Design the link between shoulder and elbow of a 20 kg robot arm. It enters a collar at each end: bore 180 mm with 16 radial M5 x 16 screws at the shoulder, bore 154 mm with 12 at the elbow. Both collars are 6 mm thick and 16 mm deep, and their middles are 575 mm apart. The screws are evenly spaced, 1 mm beyond the middle. A rubber band, 16 mm wide and 2 mm thick, covers them on each collar and is held endways between the housing and the link. Each collar has a slot for a 4 mm dowel, midway between two screws; it is open toward the link and ends 0.5 mm beyond the collar's middle. Seen from the elbow and counted anticlockwise, the shoulder's slot is at 135° and the elbow's at 315°, while a 20 mm vacuum hose runs along the link at 180° in two holders with M5 screws. Power cores pass through the inside. The shoulder end sees up to 966 Nm of bending. The link should be light, since the shoulder lifts it. 120 a year.

Bending from any side and cores through the middle both ask for a round tube. I cast it in A356-T6 in sand round a core, because the ends must be much thicker than the middle; a plain tube would need welded end rings.

The tube is 143 to 152 mm across with a 5 mm wall. At the shoulder end its section modulus is about 77,700 mm³, so 966 Nm gives 12 MPa. The large diameter is there for stiffness, which it buys with little mass.

The ends are turned to spigots of 179.9 and 153.9 mm, 0.1 mm under their collars. Round the bores they keep about 21 and 19 mm of metal, because each radial M5 thread is 12 mm deep and drilled deeper still. One dowel in each spigot fixes the link's angle.

Two 22 mm pads carry the hose holders, 100 and 490 mm from the shoulder collar's middle. The wall is thickened inwards behind them to 14 mm, so the threads hold.

The model, in FreeCAD:

```python
"""Upper arm."""

import FreeCAD as App
import Part
from FreeCAD import Vector

UPPER_ARM = 800
LINK_WALL = 5
SLIP = 0.1
COLLAR_DOWEL, DOWEL_ANGLE, DOWEL_Z, DOWEL_SEAT = (4, 10), 90, 2, 6  # one dowel in each spigot, in a slot of the collar


class Joint:
    """One size of joint. Its axis is z, with 0 in the middle of the band over the output flange and the cap at +z; the side branch points to +x."""

    def __init__(self, d, band_w, band_t, spigot, collar_screw, collar_count, collar_shift):
        # housing, cap and band
        self.d = d
        self.band_w = band_w
        self.band_t = band_t
        self.spigot = spigot
        self.collar_screw = collar_screw
        self.collar_count = collar_count
        self.collar_shift = collar_shift
        self.half = band_w / 2
        self.collar_d = d - 2 * band_t


LARGE = Joint(d=196, band_w=16, band_t=2, spigot=180, collar_screw=(5, 16), collar_count=16, collar_shift=1)
MEDIUM = Joint(d=170, band_w=16, band_t=2, spigot=154, collar_screw=(5, 16), collar_count=12, collar_shift=1)
SHOULDER_REACH = 114
ELBOW_REACH = 111
UPPER_L = UPPER_ARM - SHOULDER_REACH - ELBOW_REACH
UPPER_ROWS = [(40, 148), (150, 151), (270, 152), (400, 149), (535, 143)]  # along the tube, diameter
PAD_D = 22
UPPER_PADS = [100, 490]
UPPER_TURN = -45
PITCH = {3: 0.5, 4: 0.7, 5: 0.8, 6: 1, 8: 1.25, 10: 1.5, 12: 1.75, 16: 2}
CHAMFER = 0.8
X, Y, Z = Vector(1, 0, 0), Vector(0, 1, 0), Vector(0, 0, 1)


def radial(d, count, z=0, start=0):
    """Places on a round face, with their z pointing outward."""
    out = App.Placement(Vector(d / 2, 0, z), App.Rotation(Y, 90))
    return [App.Placement(Vector(0, 0, 0), App.Rotation(Z, start + 360 * k / count)) * out for k in range(count)]


def holes(shape, places, d, depth, above=0):
    """Holes down each place's z; on a round face they start a little above it."""
    drill = Part.makeCylinder(d / 2, depth + above, Vector(0, 0, -depth))
    return shape.cut([drill.transformed(place.toMatrix()) for place in places])


def tapped(shape, places, size, depth):
    """Blind threads, drilled three pitches deeper."""
    shape = holes(shape, places, size, depth, 1)
    return holes(shape, places, size - PITCH[size], depth + 3 * PITCH[size])


def spigot_places(j, at):
    return [at * place for place in radial(j.spigot - SLIP, j.collar_count, -j.collar_shift, 180 / j.collar_count)]


def dowel_place(j, at):
    return at * radial(j.spigot - SLIP, 1, DOWEL_Z, DOWEL_ANGLE)[0]


def drill_spigot(shape, j, at):
    shape = tapped(shape, spigot_places(j, at), j.collar_screw[0], spigot_thread(j))
    return holes(shape, [dowel_place(j, at)], COLLAR_DOWEL[0], DOWEL_SEAT, 1)


def spigot_thread(j):
    size, length = j.collar_screw
    return length - (j.collar_d - j.spigot) / 2 + 2.5 * PITCH[size]


UPPER_COLLARS = [
    (LARGE, App.Placement(Vector(0, 0, 0), App.Rotation(Z, -UPPER_TURN))),
    (MEDIUM, App.Placement(Vector(0, 0, UPPER_L), App.Rotation(Z, -UPPER_TURN) * App.Rotation(X, 180))),
]  # as they lie on its two spigots


def upper_pads():
    """Seats of the hose holders, on the side away from the forearm."""
    return [App.Placement(Vector(-79, 0, z), App.Rotation(Y, -90)) for z in UPPER_PADS]


def pad_cones(r1, r2, height):
    cone = Part.makeCone(r1, r2, height, Vector(0, 0, -height))
    return [cone.transformed(pad.toMatrix()) for pad in upper_pads()]


def revolved(tube_points, outline):
    """Turn a curved tube wall, closed by straight lines from its top round to its foot, about z."""
    wall = [Vector(r, 0, z) for r, z in tube_points]
    tube = Part.BSplineCurve()
    tube.interpolate(wall)
    lines = Part.makePolygon([wall[-1]] + [Vector(r, 0, z) for r, z in outline] + [wall[0]])
    profile = Part.Wire([tube.toShape()] + lines.Edges)
    return Part.Face(profile).revolve(Vector(0, 0, 0), Z, 360)


def upper_arm_body():
    """From the shoulder's band at z = 0 to the elbow's band, with a spigot at each end."""
    a, b = LARGE, MEDIUM
    low, high = a.spigot - SLIP, b.spigot - SLIP
    body = revolved([(d / 2, z) for z, d in UPPER_ROWS], [
        (UPPER_ROWS[-1][1] / 2 + 2, UPPER_L - 22),
        (b.d / 2 + 3, UPPER_L - 19),
        (b.d / 2 + 3, UPPER_L - b.half - 0.2),
        (high / 2, UPPER_L - b.half - 0.2),
        (high / 2, UPPER_L + b.half - CHAMFER),
        (high / 2 - CHAMFER, UPPER_L + b.half),
        (0, UPPER_L + b.half),
        (0, -a.half),
        (low / 2 - CHAMFER, -a.half),
        (low / 2, -a.half + CHAMFER),
        (low / 2, a.half + 0.2),
        (a.d / 2, a.half + 0.2),
        (a.d / 2, a.half + 6),
        (UPPER_ROWS[0][1] / 2 + 2, a.half + 10),
    ])
    return body.fuse(pad_cones(PAD_D / 2 + 2, PAD_D / 2, 8)).removeSplitter()


def upper_arm_room():
    room = revolved([(d / 2 - LINK_WALL, z) for z, d in UPPER_ROWS], [
        (58, UPPER_L - 12),
        (58, UPPER_L + 70),
        (0, UPPER_L + 70),
        (0, -70),
        (69, -70),
    ])
    return room.cut(pad_cones(PAD_D / 2 - 3, PAD_D / 2, 14))


def make_upper_arm():
    arm = upper_arm_body().cut(upper_arm_room())
    for j, at in UPPER_COLLARS:
        arm = drill_spigot(arm, j, at)
    arm = holes(arm, upper_pads(), 5, 15)
    return arm.removeSplitter()


result = make_upper_arm()
Part.show(result)
```
